The door of a benchtop oven swings on a C-shaped bracket, bolted to the cabinet's front. Its upright is too weak at the bolt holes, and this part reinforces it from the front.

Heights are from the middle of the upright.

- Upright: 25 mm wide, 6 mm thick, steel of 355 MPa yield; flat up to 154.7 mm above and below, where the bends begin.
- Two M8 bolts at ±98 mm, with washers 19 mm across. The bracket's holes are 10.5 mm, so that it can be tilted until the door is centred; keep that freedom.
- Each ear, at ±166 mm, is pulled straight out from the cabinet with 600 N when the door is clamped.
- The bolts allow up to 7.9 mm of added thickness.
- Factor of at least 1.5 on yield.
- Indoor air, 400 a year.

Start with the bracket alone. At a bolt the moment is 600 x (166 - 98) = 40,800 N·mm, and the hole leaves (25 - 10.5) x 6² / 6 = 87 mm³. That makes 469 MPa, above the 355 MPa yield.

A second leaf of the same 6 mm thickness halves this to 234 MPa, a factor of 1.5, if both bend alike. Short stitch welds hold them together for that, and add some stiffness that I do not count. It also stays within the 7.9 mm that the bolts allow.

The strip is 296 mm long, so it stops 6.7 mm short of each bend and lies flat. Beyond its ends the bare upright sees only 600 x 18 / 150 = 72 MPa.

Its width is the bracket's 25 mm. Both holes are 10.5 mm, as in the bracket, so the bolts keep their 1.25 mm of movement each way, and the 19 mm washers still cover them.

S355 plate, laser cut, matches the bracket for welding and needs no further shaping.

The part in FreeCAD (millimetres):

```python
"""Hinge doubler."""

import FreeCAD as App
import Part
from FreeCAD import Vector

BAR_W = 25
HINGE_BOLTS = (-98, 98)
HINGE_HOLE = 10.5  # wide for M8: the bracket is tilted until the hung door is centred
DOUBLER_T, DOUBLER_L = 6, 296  # stitch welded on the bracket's upright

HINGE_HOLES = [(0, z) for z in HINGE_BOLTS]

p = Part.makeBox(BAR_W, DOUBLER_L, DOUBLER_T, Vector(-BAR_W / 2, -DOUBLER_L / 2, 0))
for x, y in HINGE_HOLES:
    p = p.cut(Part.makeCylinder(HINGE_HOLE / 2, DOUBLER_T + 2, Vector(x, y, -1)))

result = p
Part.show(result)
```
